- Carries a drone's motor on the end of its arm and houses the speed controller. Half of them fly upside down.
- Datum: x outward from the motor's axis, z from the arm tube's axis toward the motor.
- Motor: seat at z 11, 27 mm pilot 1.5 mm long, four M4 on a 36 mm circle. Its leads pass a grommet for a 12 mm hole in a 3 mm panel, at x 26.
- Arm tube: 25 mm, lined, ending at x -38. A cap closes round its far side with M3 screws at x -53 and -70, y ±16.
- Lid: face at z -8 with a 0.8 mm seal, on M3 posts at x 23 and -33, y ±23.5.
- Controller on the lid: board 40 x 34 mm centred at x -13.5. Its 16 x 8 mm socket faces the tube at z 0.6.
- 47 N thrust, 1.7 N m torque. Light rain. 800 a year.

Motor seat, tube clamp and housing have to stay true to each other, so I mill them as one piece from 6061-T6.

The roof is 3 mm thick and holds the motor's pilot in a recess 2 mm deep. Below it a 1.5 mm wall encloses the controller. The roof widens to a flange that takes the posts, so their screws stay outside the sealed space. A notch in the inner wall lets the controller's socket look into the tube.

Toward the arm the roof runs on as half a clamp. Two jaws, 6.6 mm wide, carry the 25.1 mm bore round to 0.5 mm from the tube's middle, so the tube is held at the sides too. They stand 17 mm apart, and the one nearer the motor takes up to 47 x 70/17 = 194 N.

Drains of 2.5 mm sit near both the roof and the lid, so one pair is low whichever way up the pod flies. Three shallow grooves run along each side.

CAD program (CadQuery, mm):

```python
"""Pod."""

import math
import cadquery as cq

XT60 = (16, 8)
ARM_D = 25
POD_IN, POD_OUT, POD_HALF, POD_R, POD_WALL = -38, 36, 20.5, 12, 1.5
POD_TOP = 11
POD_ROOF = 8
LID_Z = -8
GASKET = 0.8
POSTS, FLANGE_HALF = [(x, s * 23.5) for x in (23, -33) for s in (1, -1)], 27
CLAMP_END, CLAMP_GAP, CLAMP_HALF, CLAMP_R, CLAMP_SEAT, CLAMP_EAVE = -76, 8, 19.5, 14.2, 11.5, 12
CLAMP_BOLT_X = (-53, -70)
CLAMP_BOLT_Y = 16
RIB_END = -34
CLAMP_BORE, JAW_W, JAW_Z = 25.1, 6.6, 0.5  # the jaws of the two halves close round the tube, 1 mm apart; their screws take 0.8 N m
TROUGH_Z = (ARM_D - CLAMP_BORE) / 2
POD_GROOVES, GROOVE_W, GROOVE_DEPTH, GROOVE_X, GROOVE_CUTTER = (-4, 0, 4), 1.5, 0.6, (-21, 14), 16
BOARD_BOSS = 3
BOARD_T = 1.6
PHASE_X = 26
PHASE_GROMMET = (12, 8, POD_TOP - POD_ROOF)
REGISTER = 2
NOTCH_PLAY = 0.2
DRAIN_D = 2.5
DRAIN_X = -27
DRAIN_Z = (-5.3, 6.5)
BASE_PILOT_D = 27
MOTOR_PCD = 36


def bolt_circle(d, count=4, start=45):
    return [(d / 2 * math.cos(a := math.radians(start + 360 * k / count)), d / 2 * math.sin(a)) for k in range(count)]


def tangent_from(point, r, way):
    """Where a line from point touches the circle r about the origin."""
    a = math.atan2(point[1], point[0]) + way * math.acos(r / math.hypot(*point))
    return r * math.cos(a), r * math.sin(a)


ESC_Z = LID_Z + BOARD_BOSS
POD_LEAD_Z = ESC_Z + BOARD_T + XT60[1] / 2
NOTCH_TOP = POD_LEAD_Z + XT60[1] / 2 + NOTCH_PLAY


def pod_outline(inset=0.0):
    return (
        cq.Sketch()
        .push([((POD_IN + POD_OUT) / 2, 0)])
        .rect(POD_OUT - POD_IN - 2 * inset, 2 * (POD_HALF - inset))
        .reset()
        .vertices(">X")
        .fillet(POD_R - inset)
        .reset()
        .vertices("<X")
        .fillet(4.7 - inset)
        .reset()
    )


def pod_flange():
    half = [(POD_IN, -FLANGE_HALF), (27, -FLANGE_HALF), (POD_OUT, -13)]
    return (
        cq.Sketch()
        .polygon([*half, *[(x, -y) for x, y in reversed(half)], half[0]])
        .vertices()
        .fillet(3.5)
        .reset()
        .push(POSTS)
        .circle(1.7, mode="s")
        .reset()
    )


def saddle():
    """Half a tube clamp, without its trough."""
    eave = (CLAMP_HALF, CLAMP_EAVE)
    y, z = tangent_from(eave, CLAMP_R, 1)
    return (
        cq.Workplane("YZ", origin=(CLAMP_END, 0, 0))
        .moveTo(y, z)
        .threePointArc((0, CLAMP_R), (-y, z))
        .lineTo(-eave[0], eave[1])
        .lineTo(-CLAMP_HALF, CLAMP_GAP)
        .lineTo(CLAMP_HALF, CLAMP_GAP)
        .lineTo(*eave)
        .close()
        .extrude(RIB_END - CLAMP_END)
    )


def clamp_jaws():
    """The ribs that carry half a clamp on round the tube, one at each row of screws."""
    return (
        cq.Workplane("XY", origin=(0, 0, JAW_Z))
        .pushPoints([(x, 0) for x in CLAMP_BOLT_X])
        .slot2D(2 * CLAMP_BOLT_Y + JAW_W, JAW_W, 90)
        .extrude(CLAMP_GAP - JAW_Z)
    )


def clamp_bolts(*rows):
    return [(x, s * CLAMP_BOLT_Y) for x in rows for s in (1, -1)]


roof = cq.Workplane("XY", origin=(0, 0, POD_ROOF))
top = cq.Workplane("XY", origin=(0, 0, POD_TOP))
seat = cq.Workplane("XY", origin=(0, 0, CLAMP_SEAT))

pod = (
    roof.placeSketch(pod_flange())
    .extrude(POD_TOP - POD_ROOF)
    .union(roof.placeSketch(pod_outline()).extrude(-(POD_ROOF - LID_Z - GASKET)))
    .union(saddle())
    .union(clamp_jaws())
    .cut(cq.Workplane("YZ", origin=(POD_IN, 0, TROUGH_Z)).circle(CLAMP_BORE / 2).extrude(-50))
    .cut(roof.placeSketch(pod_outline(POD_WALL)).extrude(-20))
)

for z in POD_GROOVES:
    pod = pod.cut(
        cq.Workplane("XY", origin=(0, 0, z))
        .pushPoints([(sum(GROOVE_X) / 2, s * (POD_HALF - GROOVE_DEPTH + GROOVE_CUTTER / 2)) for s in (1, -1)])
        .slot2D(GROOVE_X[1] - GROOVE_X[0] + GROOVE_CUTTER, GROOVE_CUTTER)
        .extrude(GROOVE_W / 2, both=True)
    )

pod = (
    pod.cut(top.circle(BASE_PILOT_D / 2 + 0.03).extrude(-REGISTER))
    .cut(top.pushPoints(bolt_circle(MOTOR_PCD)).circle(2.25).extrude(-4))
    .cut(top.pushPoints([(PHASE_X, 0)]).circle(PHASE_GROMMET[0] / 2).extrude(-4))
)

# the controller's socket looks out into the tube
pod = pod.cut(
    cq.Workplane("XY", origin=(POD_IN, 0, NOTCH_TOP))
    .rect(4 * POD_WALL, XT60[0] + 2 * NOTCH_PLAY)
    .extrude(-20)
)

pod = pod.cut(
    cq.Workplane("XZ")
    .pushPoints([(DRAIN_X, z) for z in DRAIN_Z])
    .circle(DRAIN_D / 2)
    .extrude(POD_HALF, both=True)
)

pod = (
    pod.cut(seat.pushPoints(clamp_bolts(CLAMP_BOLT_X[0])).circle(1.5).extrude(CLAMP_SEAT, both=True))
    .cut(seat.pushPoints(clamp_bolts(CLAMP_BOLT_X[1])).circle(1.7).extrude(CLAMP_SEAT, both=True))
    .cut(seat.pushPoints(clamp_bolts(*CLAMP_BOLT_X)).circle(5).extrude(5))
)

result = pod
```
